Where a servo's lead leaves the case, something must close the opening and keep the cores from bending sharply at the edge. The lead is three 1.3 mm cores side by side, 3.9 × 1.3 mm in all.

Take the centre of the opening at the wall's inner face as datum. The opening is 5.6 mm wide and 3 mm high, in a 1.2 mm wall. It is a notch, open at the bottom until another case part closes it, so your part can be laid in sideways. Inside there is room 8 mm wide and 1.8 mm deep, from 1.95 mm below the centre to a circuit board 2 mm above it. Outside is free.

Users tug the lead and flex it in dust and light spray. 100,000 a year.

The part has to fill the notch, resist a tug and bend with the lead, so it is a soft moulding in TPE.

Its neck is 5.9 × 3.3 mm, 0.3 mm over the notch each way. Closing the case pinches it, which shuts out dust and presses the passage onto the cores. How much pull that grip holds must be tested.

A flange of 7.6 × 3.8 × 0.9 mm lies behind the wall and can't pass the notch. Its top is 1.9 mm above the centre, just under the board. A second flange of the same size sits outside; the neck is 2.2 mm long, so this one stands 1 mm off the wall.

Beyond it a block tapers from 6.6 × 3.2 to 5.2 × 2.6 mm over 4.3 mm. It grows more flexible towards the tip and spreads the bend. The passage is the lead's own 3.9 × 1.3 mm.

The model, in FreeCAD:

```python
"""Boot. Its origin lies on the inner face of the end wall; the lead leaves along -x."""

import math

import FreeCAD as App
import Part
from FreeCAD import Vector

EDGE_R = 0.3
CORE_D = 1.3
NECK_W, NECK_H, NECK_L, NECK_SQUEEZE = 5.6, 3, 2.2, 0.3  # the notch is this size and pinches the neck
FLANGE_W, FLANGE_H, FLANGE_T = 7.6, 3.8, 0.9
BOOT_ROOT, BOOT_TIP, BOOT_L, BOOT_R = (6.6, 3.2), (5.2, 2.6), 4.3, 0.5


def rounded_rectangle(x, width, height, r):
    """Wire across the x axis, width along y and height along z."""
    y, z = width / 2, height / 2
    k = r * (1 - math.sqrt(0.5))
    curves = [
        Part.LineSegment(Vector(x, -y + r, -z), Vector(x, y - r, -z)),
        Part.Arc(Vector(x, y - r, -z), Vector(x, y - k, -z + k), Vector(x, y, -z + r)),
        Part.LineSegment(Vector(x, y, -z + r), Vector(x, y, z - r)),
        Part.Arc(Vector(x, y, z - r), Vector(x, y - k, z - k), Vector(x, y - r, z)),
        Part.LineSegment(Vector(x, y - r, z), Vector(x, -y + r, z)),
        Part.Arc(Vector(x, -y + r, z), Vector(x, -y + k, z - k), Vector(x, -y, z - r)),
        Part.LineSegment(Vector(x, -y, z - r), Vector(x, -y, -z + r)),
        Part.Arc(Vector(x, -y, -z + r), Vector(x, -y + k, -z + k), Vector(x, -y + r, -z)),
    ]
    return Part.Wire([c.toShape() for c in curves])


flange = Part.Face(rounded_rectangle(0, FLANGE_W, FLANGE_H, BOOT_R)).extrude(Vector(FLANGE_T, 0, 0))
neck = Part.Face(
    rounded_rectangle(0, NECK_W + NECK_SQUEEZE, NECK_H + NECK_SQUEEZE, EDGE_R)
).extrude(Vector(-NECK_L, 0, 0))
outer_flange = Part.Face(
    rounded_rectangle(-NECK_L, FLANGE_W, FLANGE_H, BOOT_R)
).extrude(Vector(-FLANGE_T, 0, 0))
root = rounded_rectangle(-NECK_L - FLANGE_T, *BOOT_ROOT, BOOT_R)
tip = rounded_rectangle(-NECK_L - FLANGE_T - BOOT_L, *BOOT_TIP, BOOT_R)
sleeve = Part.makeLoft([root, tip], True, True)
boot = flange.multiFuse([neck, outer_flange, sleeve]).removeSplitter()

length = NECK_L + FLANGE_T + BOOT_L
r = CORE_D / 2
y = 3 * CORE_D / 2
slot = Part.Wire([
    Part.LineSegment(Vector(-length, -y + r, -r), Vector(-length, y - r, -r)).toShape(),
    Part.Arc(Vector(-length, y - r, -r), Vector(-length, y, 0), Vector(-length, y - r, r)).toShape(),
    Part.LineSegment(Vector(-length, y - r, r), Vector(-length, -y + r, r)).toShape(),
    Part.Arc(Vector(-length, -y + r, r), Vector(-length, -y, 0), Vector(-length, -y + r, -r)).toShape(),
])
boot = boot.cut(Part.Face(slot).extrude(Vector(2 * length, 0, 0))).removeSplitter()

result = boot
Part.show(result)
```
